A rocker turns on this pin between two fixed stands in a hand-operated cutter.

- All three parts have 8 mm holes. The rocker is 5.8 mm thick and sits in the middle; each stand is 10 mm thick. Over the stands' outer faces it measures 26.3 mm.
- The rocker swings about 18° at each cut, greased, for some 60,000 cuts.
- Worst load: 11 kN across the pin, from the rocker, when the tool jams.
- The pin must stay in place, yet come out with hand tools, because the cutter is taken apart when its blades are reground.
- The tool is used in dry rooms. One pin per tool, 1,500 a year.

The pin has to come out again, so it is neither pressed nor riveted. It is a plain turned pin with a standard 7 mm E-clip at each end, which a screwdriver removes.

It is 7.95 mm in diameter, to turn freely in the 8 mm holes. The clips sit 26.8 mm apart, 0.5 mm more than the stands measure. Each end runs 3 mm past the clip's inner face, so there is solid metal outside the groove, and has a 0.5 mm chamfer for easy entry.

C45 with zinc plating is enough for shear: 11,000 / (2 × 49.6) = 111 MPa. Bending is the closer limit. If the stands carry the load on their inner 3 mm, it reaches about 360 MPa, and more if the load spreads outward. A jammed full push should therefore be tested, and hardening the pin is the remedy if it bends.

CAD program (CadQuery, mm):

```python
"""Rocker pin."""

import cadquery as cq

PLAY = 0.25  # beside each plate that swings; it covers the tolerance of rolled stock
PIN_D, PIN_PLAY, PIN_END, PIN_CHAMFER = 8, 0.05, 3, 0.5
GROOVE_D = 7
GROOVE_W = 0.95
ROCKER_T = 5.8
STAND_T = 10
STAND_Y = ROCKER_T / 2 + PLAY + STAND_T / 2
ROCKER_GRIP = 2 * (STAND_Y + PLAY) + STAND_T
grip = ROCKER_GRIP

groove = (
    cq.Workplane("XY", origin=(0, 0, grip / 2))
    .circle(PIN_D)
    .circle(GROOVE_D / 2)
    .extrude(GROOVE_W)
)

pin = (
    cq.Workplane("XY")
    .cylinder(grip + 2 * PIN_END, (PIN_D - PIN_PLAY) / 2)
    .faces("|Z")
    .edges()
    .chamfer(PIN_CHAMFER)
    .cut(groove)
    .cut(groove.mirror("XY"))
)

result = pin
```
